In the hand pantograph of a bench die bonder a tie bar keeps two levers parallel, and this part is the pivot at each end of that bar. Measured down from the upper bearing's inner ring, it passes two ball bearings (bore 4 mm, inner ring 5.6 mm, outer ring 9 mm) with a 1 mm spacer between them, 9 mm in all, and then a lever's 4 mm bore from 9 to 16 mm; rings, spacer and lever must be held as one without play, and come apart for service. With 30 N on the hand ball against a stop, the tie bar pulls sideways at 4.5 mm with up to 30 x 224 / (24 x sin 47°) = 380 N; the machine works indoors, and 200 pivots are needed a year.

Play here would reach the tool, so the shaft clamps the inner rings instead of only passing through them. Its head bears on the upper ring through a 5.6 mm shoulder, 0.5 mm high, which keeps the 9 mm head off the outer ring. An M3 nut pulls from the lever's far side.

The journal is ground to 3.99 mm, a slip fit in bearings and lever. It ends 1.2 mm short of the lever's far face, so the nut meets the lever and not the journal's end. The journal fills most of the lever's bore, and bending stops there, before the thread and its 2.2 mm undercut.

Taken by the shaft alone, the pull gives 380 x 4.5 = 1710 N mm, or about 274 MPa in a 3.99 mm section. Ordinary 303 stainless yields near 240 MPa; aged 17-4PH stands over 1000. The shaft is turned from bar, and a 1.2 mm slot in the head holds it while the nut is tightened.

The part in build123d (millimetres):

```python
"""Pivot shaft."""

from collections import namedtuple
from build123d import *

CUT = Mode.SUBTRACT
RELIEF = {3: (2.2, 1.2), 4: (2.9, 1.5), 5: (3.7, 2), 6: (4.4, 2), 8: (6.9, 1.5)}  # thread undercuts: diameter, width
Bearing = namedtuple("Bearing", "bore inner_ring outside width flange flange_t")
BEARING_684 = Bearing(4, 5.6, 9, 4, 10.3, 1)
JOURNAL_SLIP = 0.01
LEVER_T = 6
LINK_T = 9
LINK_GAP = 1
PIVOT_SHAFT = (BEARING_684, LINK_T + LINK_GAP + LEVER_T, 3, 3.5)
SHAFT_BAR, SHAFT_HEAD, SHAFT_LEAD, SHAFT_SLOT = 13, 2.5, 0.4, (1.2, 1)


def block(x, y, z, mode=Mode.ADD):
    """A box between two values on each axis."""
    with Locations((min(x), min(y), min(z))):
        Box(abs(x[1] - x[0]), abs(y[1] - y[0]), abs(z[1] - z[0]), align=Align.MIN, mode=mode)


def outline(points, plane=Plane.XY):
    """A sketch through corners (u, v), or (u, v, radius) where they are round."""
    with BuildSketch(plane) as sketch:
        Polygon(*[p[:2] for p in points], align=None)
        for u, v, radius in (p for p in points if len(p) == 3):
            fillet(sketch.vertices().sort_by_distance((u, v, 0))[0], radius)
    return sketch.sketch


def turned(points, mode=Mode.ADD):
    """An outline in radius and z, revolved about z."""
    revolve(outline(points, Plane.XZ), Axis.Z, mode=mode)


def relief(size, shoulder):
    """The undercut of a thread that lies below a shoulder on the z axis."""
    neck, width = RELIEF[size]
    turned([(neck / 2, shoulder - width), (size / 2, shoulder - width), (size / 2, shoulder), (neck / 2, shoulder)], CUT)


def driver_slot(top, width, depth):
    """Along x, in a head on the z axis."""
    block((-10, 10), (-width / 2, width / 2), (top - depth, top), CUT)


def make_shaft(bearing, grip, thread, thread_length):
    """Slips through two inner rings, their spacer and a link, which its nut clamps solid; no bending reaches the thread. z = 0 is the shoulder of its head."""
    journal, shoulder, head = (bearing.bore - JOURNAL_SLIP) / 2, bearing.inner_ring / 2, min(bearing.outside, SHAFT_BAR) / 2
    length, end = grip - RELIEF[thread][1], -grip - thread_length
    with BuildPart() as shaft:
        turned([(0, SHAFT_HEAD), (head - 0.3, SHAFT_HEAD), (head, SHAFT_HEAD - 0.3), (head, 0.5), (shoulder, 0.5), (shoulder, 0), (journal, 0), (journal, SHAFT_LEAD - length),
                (journal - 0.15, -length), (thread / 2, -length), (thread / 2, end + 0.5), (thread / 2 - 0.5, end), (0, end)])
        relief(thread, -length)
        driver_slot(SHAFT_HEAD, *SHAFT_SLOT)
    return shaft.part


result = make_shaft(*PIVOT_SHAFT)
```
